- Axle of a planet gear; it carries the gear's pull into an eccentric shaft.
- Datum z = 0: the shaft's end face. Below it is a 9 mm H6 hole, 16 deep, with a 0.5 mm chamfer. Nothing else can hold the stud.
- Planet: bore 12 mm with 0.3 mm chamfers, 12 mm wide, from z = 1.1 to 13.1. It must not rub on the shaft's end.
- A needle cage, 9 × 12 × 10, runs directly on the stud.
- Above the planet come a 1 mm washer, 9.2 bore, and an E-ring for a 7 mm groove, 0.9 thick.
- A motor pinion, 20.7 mm across, turns 18.9 mm away, axis to axis, and slides in past the stud.
- Nothing may stand above z = 19.5.
- Up to 850 N sideways at mid-planet. 4,500 a year.

The needles roll on the stud itself, so it needs a hard skin, and as a short cantilever it needs a tough core. That means 16MnCr5, turned from bar, case hardened, and ground on raceway and foot. Bending at the shaft's face is 850 N × 7.1 mm = 6 N m, or 84 MPa in a 9 mm section.

A press fit alone has to hold it. The foot is 14 mm long and 0.028 oversize, and the hole is deeper, so the collar and not the foot's end stops it.

That collar, 14.5 mm across and 1 high, is also the planet's lower thrust face. It covers the chamfered bore by about 1 mm all round and still clears the pinion's tips by 1.3 mm.

The raceway is 8.99 mm. The groove starts at 14.2 mm, which leaves the planet 0.1 mm of float at each face. The stud ends at 18.5, within the room.

The model, in CadQuery:

```python
"""Planet stud."""

from math import radians, tan
import cadquery as cq

BREAK = 0.3
EDGE = 0.5
CORNER = 0.8  # twice the radius in the stud's corners
HOUSING_H = 88
PLATE_T = 12
STUD_FIT = 0.028
FLANGE_PROUD = 12  # from the reducer's output face, where the Z_ levels start, to the rim of its lower plate
FLOOR_DEPTH = 7
BOSS_H = 11.5
BOSS_BORE_H = 5.5
RING_FACE = 12.5
PLANET_W = 12
STUD_D = 9
STUD_PROUD = 4
STUD_CENTRE_D = 2
STUD_COLLAR_D = 14.5
STUD_COLLAR_H = 1
STUD_FOOT_H = 14
NEEDLE_PLAY = 0.01
PLANET_FLOAT = 0.1
WASHER_T = 1
CLIP_D = 7
CLIP_GROOVE_W = 0.95
Z_HOUSING = FLANGE_PROUD + PLATE_T
Z_INPUT_PLATE = Z_HOUSING + HOUSING_H
Z_FACE = Z_INPUT_PLATE + PLATE_T
Z_FLOOR = Z_FACE - FLOOR_DEPTH
Z_TEETH = Z_FLOOR + BOSS_H - BOSS_BORE_H - RING_FACE
Z_SHAFT_TOP = Z_TEETH - STUD_COLLAR_H
Z_PLANET = Z_TEETH + PLANET_FLOAT
Z_WASHER = Z_PLANET + PLANET_W + PLANET_FLOAT
Z_CLIP = Z_WASHER + WASHER_T

STUD_TOP, STUD_GROOVE = Z_FACE + STUD_PROUD - Z_SHAFT_TOP, Z_CLIP - Z_SHAFT_TOP
STUD_R, STUD_FOOT_R = (STUD_D - NEEDLE_PLAY) / 2, (STUD_D + STUD_FIT) / 2
STUD_CENTRE_H = STUD_CENTRE_D / 2 / tan(radians(30))

stud = (
    cq.Workplane("XZ")
    .moveTo(0, -STUD_FOOT_H)
    # foot
    .lineTo(STUD_FOOT_R - EDGE, -STUD_FOOT_H)
    .lineTo(STUD_FOOT_R, -STUD_FOOT_H + EDGE)
    .lineTo(STUD_FOOT_R, -CORNER / 2)
    .tangentArcPoint((CORNER / 2, CORNER / 2))
    # collar
    .lineTo(STUD_COLLAR_D / 2, 0)
    .lineTo(STUD_COLLAR_D / 2, STUD_COLLAR_H)
    .lineTo(STUD_R + CORNER / 2, STUD_COLLAR_H)
    .tangentArcPoint((-CORNER / 2, CORNER / 2))
    # clip groove
    .lineTo(STUD_R, STUD_GROOVE)
    .lineTo(CLIP_D / 2, STUD_GROOVE)
    .lineTo(CLIP_D / 2, STUD_GROOVE + CLIP_GROOVE_W)
    .lineTo(STUD_R, STUD_GROOVE + CLIP_GROOVE_W)
    # top, with its centre
    .lineTo(STUD_R, STUD_TOP - BREAK)
    .lineTo(STUD_R - BREAK, STUD_TOP)
    .lineTo(STUD_CENTRE_D / 2, STUD_TOP)
    .lineTo(0, STUD_TOP - STUD_CENTRE_H)
    .close()
    .revolve(360, (0, 0), (0, 1))
)

result = stud
```
